At the top of a drone's protective cage, five pairs of ribs meet, 72 degrees apart, between two of these plates. From the cage's axis, each rib head has a flat edge for the plate from radius 13 to 37 mm, where the rib steps out level with the plate's outer face, and a tab 7 mm long and 1.5 mm high centred at radius 26. The ribs are 1.5 mm thick, and the two of a pair stand 12 mm apart, face to face. One M3 screw on the axis, with a 9 mm wide spacer between the plates, draws everything together. Someone may push on the middle with 100 N. The plates must keep the ribs from turning or spreading, add little weight up high, and number 300 a year.

Everything this plate does happens in its own plane, except the push. That push crosses only about 10 mm, from the spacer's edge at 4.5 mm radius to the nearest rib ends at 14 mm, so 1.5 mm phenolic laminate looks sufficient; the lasting strength at the centre is still to be tested. The outline is routed from sheet.

Five arms, 20 mm wide, reach 35 mm out, and the edge curves in to 28.5 mm between them to save weight. Each arm has two slots 13.5 mm apart, 1.7 mm wide for a 1.5 mm tab. The cutter rounds their ends, so I make them 8.7 mm long overall and the square tab still enters. That leaves 4.6 mm of sheet beyond them.

A further 11 x 3 mm slot lies between each pair. The centre hole is 3.2 mm.

The part in FreeCAD (millimetres):

```python
"""Star plate."""

import math
import FreeCAD as App
import Part
from FreeCAD import Vector

THIN_T = 1.5
M3_CLEAR = 3.2
RIB_ANGLES = (180, 252, 324, 36, 108)
RIB_GAP = 12.0
RIB_TAB_AT = 26.0
RIB_TAB_L = 7.0
STAR_R, STAR_ARM_W, STAR_WAIST, STAR_SLOT_AT, STAR_SLOT = 35.0, 20.0, 28.5, 23.5, (11.0, 3.0)
SLOT_PLAY = 0.1


def polar(radius, angle):
    return Vector(radius * math.cos(math.radians(angle)), radius * math.sin(math.radians(angle)), 0)


def slot(x, y, centres, width, angle):
    """A slot cutter along x, centred on (x, y), then turned about the Z axis."""
    a, r = centres / 2, width / 2
    wire = Part.Wire([
        Part.LineSegment(Vector(x - a, y - r, 0), Vector(x + a, y - r, 0)).toShape(),
        Part.Arc(Vector(x + a, y - r, 0), Vector(x + a + r, y, 0), Vector(x + a, y + r, 0)).toShape(),
        Part.LineSegment(Vector(x + a, y + r, 0), Vector(x - a, y + r, 0)).toShape(),
        Part.Arc(Vector(x - a, y + r, 0), Vector(x - a - r, y, 0), Vector(x - a, y - r, 0)).toShape(),
    ])
    cutter = Part.Face(wire).extrude(Vector(0, 0, THIN_T))
    cutter.rotate(Vector(0, 0, 0), Vector(0, 0, 1), angle)
    return cutter


pitch = 360 / len(RIB_ANGLES)
half_arm, corner_r = math.degrees(math.atan2(STAR_ARM_W / 2, STAR_R)), math.hypot(STAR_R, STAR_ARM_W / 2)

edges = []
for angle in RIB_ANGLES:
    edges.append(Part.LineSegment(polar(corner_r, angle - half_arm), polar(corner_r, angle + half_arm)).toShape())
    edges.append(Part.Arc(polar(corner_r, angle + half_arm), polar(STAR_WAIST, angle + pitch / 2), polar(corner_r, angle + pitch - half_arm)).toShape())
star = Part.Face(Part.Wire(edges)).extrude(Vector(0, 0, THIN_T))

cutters = [Part.makeCylinder(M3_CLEAR / 2, THIN_T)]
for angle in RIB_ANGLES:
    cutters.append(slot(STAR_SLOT_AT, 0, STAR_SLOT[0] - STAR_SLOT[1], STAR_SLOT[1], angle))
    for side in (-1, 1):
        cutters.append(slot(RIB_TAB_AT, side * (RIB_GAP + THIN_T) / 2, RIB_TAB_L, THIN_T + 2 * SLOT_PLAY, angle))

result = star.cut(cutters)
Part.show(result)
```
